- Each motor arm of a racing quadcopter needs a shoe at its tip, which takes knocks and is the craft's landing foot.
- Origin on the motor axis at ground level, x outward along the arm, z up.
- The arm is 5 mm thick with its underside at z = 4.5. It is 22 mm wide near the motor, about 20 at the axis, and tapers to a rounded tip at x = 22. Inboard it narrows to 9.5 mm.
- Four M3 screws come up through shoe and arm into the motor: 8 mm from the axis at 45 and 225 degrees, 9.5 mm at 135 and 315. Their heads have 6.9 mm flanges and are 1.65 mm high.
- The screws also hold the motor against 10 N of thrust, so they may not loosen. Their heads stay off the ground.
- Grit, grass and hard landings.
- Make 8,000 a year.

The screws pass through a soft part yet must hold a motor. So the clamp goes through metal: each screw has a pressed-in spacer, 4.5 mm across in a 4.3 mm hole, between its head and the arm. The TPU is only trapped under the flange.

The shoe is a moulded tray, about 38 x 26 x 9 mm. Its 2.1 mm side walls follow the arm's outline and cover all but the top 0.5 mm of the edge. The pocket is 0.1 mm tight, so the shoe stays on while the screws go in.

Four round feet, about 10 mm across, surround the screws and reach the ground, while the floor between them is 2 mm higher. That saves material and gives each screw a 2.5 mm deep counterbore, which keeps its head 0.85 mm off the ground.

A 5 mm hole opens under the motor's shaft. The tray stops 13.5 mm inboard of the axis. One degree of draft releases it upward.

CAD program (FreeCAD, mm):

```python
"""Guard."""

import math
import FreeCAD as App
import Part
from FreeCAD import Vector

HEAD_SEAT_D = 7.3
DRAFT = 1
DECK_Z = 2.5
DECK_T = 2
ARM_W = 9.5
ARM_Z = DECK_Z + DECK_T
PAD_EDGE = [(-22, ARM_W / 2, 25), (-12.4, 6.6, 3), (-10.4, 11, 3), (-3.6, 11, 5), (0, 9.8, 3), (3.6, 11, 5), (9, 11, 4), (12.8, 6.4, 8), (25, 0, 2.6)]  # from the motor's axis
GUARD_Z, GUARD_H, GUARD_WALL, GUARD_END, GUARD_BLEND = 2, 9, 2, -13.5, 0.7
GUARD_GRIP = 0.1  # the soft walls hug the arm, and stay on until the screws are in
GUARD_SEAT, GUARD_FOOT, GUARD_VENT = 2.5, 10.4, 5  # a foot round each screw's counterbore, and a hole under the shaft
LIMITER_HOLE = 4.3
MOUNT = (16, 19)  # standard cross of four M3
MOUNT_HOLES = [(d / 2 * math.cos(math.radians(a)), d / 2 * math.sin(math.radians(a))) for d, a in zip(MOUNT * 2, (45, 135, 225, 315))]


def outline(corners, grow=0, z=0):
    """A wire through clockwise (x, y, radius) corners, grown all round."""
    points = [Vector(x, y, z) for x, y, _ in corners]
    arcs = []
    for i, (_, _, radius) in enumerate(corners):
        corner = points[i]
        before = (corner - points[i - 1]).normalize()
        after = (points(i + 1) if callable(points) else points[(i + 1) % len(points)]) - corner
        after.normalize()
        # outward normals at the arc's start, end and middle
        n0 = Vector(-before.y, before.x, 0)
        n1 = Vector(-after.y, after.x, 0)
        nm = (n0 + n1).normalize()
        length = radius * math.tan(before.getAngle(after) / 2)
        side = 1 if before.cross(after).z > 0 else -1  # the centre is outside at a hollow corner
        start = corner - before * length
        centre = start + n0 * (side * radius)
        middle = centre - nm * (side * radius)
        end = corner + after * length
        arcs.append((start + n0 * grow, middle + nm * grow, end + n1 * grow))
    edges = []
    for i, (start, middle, end) in enumerate(arcs):
        edges.append(Part.LineSegment(arcs[i - 1][2], start).toShape())
        edges.append(Part.Arc(start, middle, end).toShape())
    return Part.Wire(edges)


def both_ends(half):
    return [*half, *((x, -y, r) for x, y, r in half[::-1] if y)]


def guard_edge(grow, z):
    """The arm's tip, grown all round."""
    return outline(both_ends([(-40, ARM_W / 2, 1), *PAD_EDGE]), grow, z)


def drafted(edge, grow, z0, z1):
    """Opens upward from an outline at z0."""
    return Part.makeLoft([edge(grow, z0), edge(grow + (z1 - z0) * math.tan(math.radians(DRAFT)), z1)], True, True)


def screw_seat(depth, floor):
    head = Part.makeCone(HEAD_SEAT_D / 2 + 0.05, HEAD_SEAT_D / 2, depth)
    hole = Part.makeCone(LIMITER_HOLE / 2 + 0.03, LIMITER_HOLE / 2, floor - depth, Vector(0, 0, depth))
    return head.fuse(hole)


def guard_pins():
    """Screw seats, and the opening under the motor's shaft."""
    seat = screw_seat(GUARD_SEAT, ARM_Z)
    pins = [seat.translated(Vector(x, y, 0)) for x, y in MOUNT_HOLES]
    pins.append(Part.makeCone(GUARD_VENT / 2 + 0.1, GUARD_VENT / 2, ARM_Z))
    return pins


hollow = True

guard = drafted(guard_edge, GUARD_WALL, GUARD_Z, GUARD_H)
rims = [e for e in guard.Edges if min(abs(e.CenterOfMass.z - z) for z in (GUARD_Z, GUARD_H)) < 1e-4]
guard = guard.makeFillet(GUARD_BLEND, rims)

# the open end leans out with the draft
keep = Part.makeBox(60, 60, 60, Vector(0, -30, -30))
keep.rotate(Vector(0, 0, 0), Vector(0, 1, 0), -DRAFT)
keep.translate(Vector(GUARD_END, 0, 0))
guard = guard.common(keep)

feet = [Part.makeCone(GUARD_FOOT / 2 - 0.3, GUARD_FOOT / 2, GUARD_Z, Vector(x, y, 0)) for x, y in MOUNT_HOLES]
guard = guard.multiFuse(feet).removeSplitter()
if hollow:
    guard = guard.cut(drafted(guard_edge, -GUARD_GRIP, ARM_Z, GUARD_H + 1))
    for pin in guard_pins():
        guard = guard.cut(pin)

result = guard.removeSplitter()
Part.show(result)
```
